- Swivelling carrier for a floor robot's two driven wheels. It turns through full circles and supports the body.
- Datum: swivel axis at floor level; the axle lies along x at z 12.
- Well in the base: 50 mm bore, top edge at z 24.4. Lifted, the carrier must hang there.
- Gearbox above: bore 6.2 to 6.5 mm from z 27.5 to 40.6, with a 1 mm washer of 12 mm diameter under it.
- Drive shaft: 2 mm, on the swivel axis. Its pinion's top is at z 20.5, and its collar rests at z 41.
- Axle: 2 mm at both ends, 42 long. Wheels 24 × 6 mm at x ±14. On the +x side a gear's face at x 5.57 and a wheel hub at 7.32 must hold the axle endways.
- A cap closes the underside from the axle's plane. Two tapping screws, 2.6 × 8 mm, hold it at x 0, y ±15, with their heads at z 6 under 1.5 mm of cap.
- 50 N from above; lint and hair; no grease inside.
- 60,000 a year.

Most of what touches this piece slides on it, partly dry, so it is moulded in acetal.

The drum is 48 mm across with 1.5 mm walls, which leaves about 1 mm to the well. A 54 mm flange passes 0.6 mm above the well's edge and catches there when the robot is lifted.

A hollow journal, 6 mm at its top, rises to z 41 and turns in the gearbox. Inside it the drive shaft bears over only 5 mm at the bottom, close to its pinion. Above that the bore is relieved to 2.7 mm.

Two cheeks from x 18.25 each hold the upper half of an axle bearing. Two partitions, 1.5 mm thick, keep lint from the wheels off the gear. The one on the gear's side runs from x 5.62 to 7.12, between gear face and wheel hub, and so locates the axle. Its draft thickens it to 1.57 mm at the upper rims of the 7 mm gear face and the 6.4 mm hub, which leaves 0.18 mm of play. Both also stand under the washer's edge, where the 50 N comes in.

Two screw bosses carry the cap.

CAD program (CadQuery, mm):

```python
"""Cage."""

import cadquery as cq
from math import radians, tan

WALL = 1.5
DRAFT = 1
FINE_DRAFT = 0.6  # ribs, bosses and bores
PLAY = 0.2  # between mouldings that lie in each other
LEAD_IN = 0.3
SCREW_L = 8
PILOT_D = 2.05
CLEAR_D = 3.0
BOSS_D = 5.5
FACE_MODULE = 0.6
SHIFT, PINION_ADDENDUM = 0.3, 0.9  # pinions are shifted out and wheels in, in modules
PINION_TEETH = 10
PINION_L = 5.5
CROWN_CLEARANCE = 0.25
DISC_T = 1.3
HUB_D = 4.4
RUN_D = 2.15
END_PLAY = 0.3
WHEEL_D = 24
AXLE_Z = WHEEL_D / 2
AXLE_L = 42
CHEEK_X, CHEEK_T, CHEEK_W = 18.25, 2, 9
THRUST_H = 0.3
CAGE_D = 48
FLANGE_D = 54
CAGE_ROOF_Z = 25
CAGE_TOP_Z = CAGE_ROOF_Z + WALL
CAGE_SCREWS, CAP_SEAT_Z = [(0, -15), (0, 15)], 6
JOURNAL_D, JOURNAL_TOP_Z, JOURNAL_RELIEF_D, SHAFT_BEARING_L = 6, 41, 2.7, 5
SHAFT_PINION_Z = 15
CAGE_BEARING_Z = SHAFT_PINION_Z + PINION_L + END_PLAY


def slope(angle):
    return tan(radians(angle))


def prisms(x, length, width, root, tip, draft=DRAFT):
    """Two oblongs at x and -x, at height root, narrowing by the draft toward height tip."""
    plane = cq.Plane(origin=(0, 0, root), xDir=(1, 0, 0), normal=(0, 0, 1 if tip > root else -1))
    return (
        cq.Workplane(plane)
        .pushPoints([(x, 0), (-x, 0)])
        .rect(length, width)
        .extrude(abs(tip - root), taper=draft)
    )


def turned(points):
    """A profile of (radius, height) points, revolved about z."""
    return cq.Workplane("XZ").polyline(points).close().revolve(360, (0, 0), (0, 1))


def peg(d, tip, root, draft=FINE_DRAFT):
    """A boss or a cored hole: d across at height tip, widening toward height root."""
    return turned([(0, tip), (d / 2, tip), (d / 2 + abs(root - tip) * slope(draft), root), (0, root)])


def bore(d, mouth, end, lead=LEAD_IN):
    """A straight pin hole with a lead-in at its mouth."""
    return turned([(0, mouth), (d / 2 + lead, mouth), (d / 2, mouth + (lead if end > mouth else -lead)), (d / 2, end), (0, end)])


def pilot(mouth, end):
    """The drafted pilot hole of a tapping screw, PILOT_D across at half its depth."""
    flare, lead = abs(end - mouth) / 2 * slope(FINE_DRAFT), LEAD_IN if end > mouth else -LEAD_IN
    r = PILOT_D / 2
    return turned([(0, mouth), (r + flare + LEAD_IN, mouth), (r + flare, mouth + lead), (r - flare, end), (0, end)])


def tip_r(teeth, shift, module):
    return module * (teeth / 2 + shift + (PINION_ADDENDUM if shift > 0 else 1))


CROWN_ROOT = tip_r(PINION_TEETH, SHIFT, FACE_MODULE) + CROWN_CLEARANCE  # from a pinion's axis to the root plane of its crown gear
PARTITION_X = CROWN_ROOT + DISC_T + THRUST_H + 0.05  # the cage's wall between crown and fixed wheel locates the axle


def cage_room(t, far):
    """One half of the cage from the axle's plane to height far, moved in by t."""
    narrow = CAGE_D - 2 * t - 2 * abs(far - AXLE_Z) * slope(DRAFT)
    return peg(narrow, far + (t if far < AXLE_Z else -t), AXLE_Z, DRAFT)


def within_wall():
    """The space that inner walls may fill, up to the middle of the cage's wall."""
    return cq.Workplane("XY").circle(CAGE_D / 2 - WALL / 2).extrude(CAGE_TOP_Z)


def axle_hole(d):
    return cq.Workplane("YZ", origin=(0, 0, AXLE_Z)).circle(d / 2).extrude(AXLE_L / 2, both=True)


def axle_cheeks(root):
    """Two boxed cheeks that each carry half a bearing of the axle."""
    depth = CAGE_D / 2 - CHEEK_X
    return (
        prisms(CHEEK_X + depth, 2 * depth, CHEEK_W, root, AXLE_Z, FINE_DRAFT)
        .cut(prisms(CHEEK_X + depth, 2 * (depth - CHEEK_T), CHEEK_W - 2 * WALL, AXLE_Z, root, FINE_DRAFT))
        .intersect(within_wall())
        .cut(axle_hole(RUN_D))
    )


def partitions(root, thickness):
    """Two walls that keep lint from the wheels off the gear between them."""
    root_t = thickness + 2 * abs(root - AXLE_Z) * slope(FINE_DRAFT)
    return (
        prisms(PARTITION_X + WALL / 2, root_t, CAGE_D, root, AXLE_Z, FINE_DRAFT)
        .intersect(within_wall())
        .cut(axle_hole(HUB_D + 2 * END_PLAY))
    )


boss_z = CAP_SEAT_Z + WALL
cage = (
    peg(CAGE_D, AXLE_Z, CAGE_ROOF_Z)
    .union(peg(FLANGE_D, CAGE_TOP_Z, CAGE_ROOF_Z))  # hangs on the well when the robot is lifted
    .cut(cage_room(WALL, CAGE_TOP_Z))
    .union(axle_cheeks(CAGE_ROOF_Z))
    .union(partitions(CAGE_ROOF_Z, WALL))
    .union(peg(JOURNAL_D, JOURNAL_TOP_Z, CAGE_TOP_Z))
    .union(peg(JOURNAL_D - 1, CAGE_BEARING_Z, CAGE_ROOF_Z))
    .faces(">Z")
    .edges()
    .chamfer(LEAD_IN)
    .cut(bore(RUN_D, CAGE_BEARING_Z, CAGE_TOP_Z, 0.15))
    .cut(peg(JOURNAL_RELIEF_D, CAGE_BEARING_Z + SHAFT_BEARING_L, JOURNAL_TOP_Z))
)
for x, y in CAGE_SCREWS:
    cage = (
        cage.union(peg(BOSS_D, boss_z, CAGE_ROOF_Z).translate((x, y, 0)))
        .cut(pilot(boss_z, CAGE_TOP_Z).translate((x, y, 0)))
        .cut(peg(CLEAR_D - PLAY, CAP_SEAT_Z + SCREW_L + 1, CAGE_TOP_Z).translate((x, y, 0)))
    )

result = cage
```
